Four of these let a crane lift a transfer cart of about 2,270 kg off a lorry. The slings hang from a spreader frame wider than the cart and leave about 15° outward of upright.

- Neighbours: the cart's upright side plate, and above it a top plate that overhangs the side by 35 mm. Take the corner between the two as datum.
- The lug stands square to the side plate.
- A shackle pin of up to 28 mm must pass, parallel to the side plate.
- If the slings are uneven, two lugs carry everything: 11.5 kN each.
- It should not stand out more than 80 mm from the side, as the cart passes through doorways.
- 240 are needed a year.

The shackle must clear the top plate's edge, so the eye's centre lies 38 mm out from the side, just beyond the 35 mm overhang, and 32 mm below the top plate. On a sling that leans outward, a slim shackle then clears the edge; the thickest that fits the hole may touch it. With a 32 mm radius round the eye, the lug stands out 70 mm.

It is a 15 mm plate of S235, laser-cut with a 30 mm hole. Beside the hole 17 mm remain on each side, so 11.5 kN gives 11,500 / (2 x 17 x 15) = 23 MPa.

The lug runs 105 mm down the side plate and tapers to the eye. The pull bends it there with at most 0.42 kN m, or 15 MPa over that height. It is also welded under the top plate. The low stresses leave plenty for a jerk of the crane.

The model, in build123d:

```python
"""Lifting lug."""

import math
from build123d import *

EYE_T = 15
EYE_OUT = 38
EYE_R = 32
EYE_HOLE = 30
EYE_TALL = 105


def tangent(point, centre, radius, hand):
    """Where a line from the point touches the circle; hand 1 keeps the circle on its left."""
    away = Vector(point) - Vector(centre)
    spot = Vector(centre) + away.normalized().rotate(Axis.Z, hand * math.degrees(math.acos(radius / away.length))) * radius
    return (spot.X, spot.Y)


eye = (EYE_OUT, -EYE_R)
with BuildPart() as lug:
    with BuildSketch():
        Polygon((0, -EYE_TALL), tangent((0, -EYE_TALL), eye, EYE_R, 1), (EYE_OUT, 0), (0, 0), align=None)
        with Locations(eye):
            Circle(EYE_R)
            Circle(EYE_HOLE / 2, mode=Mode.SUBTRACT)
    extrude(amount=EYE_T)

result = lug.part
```
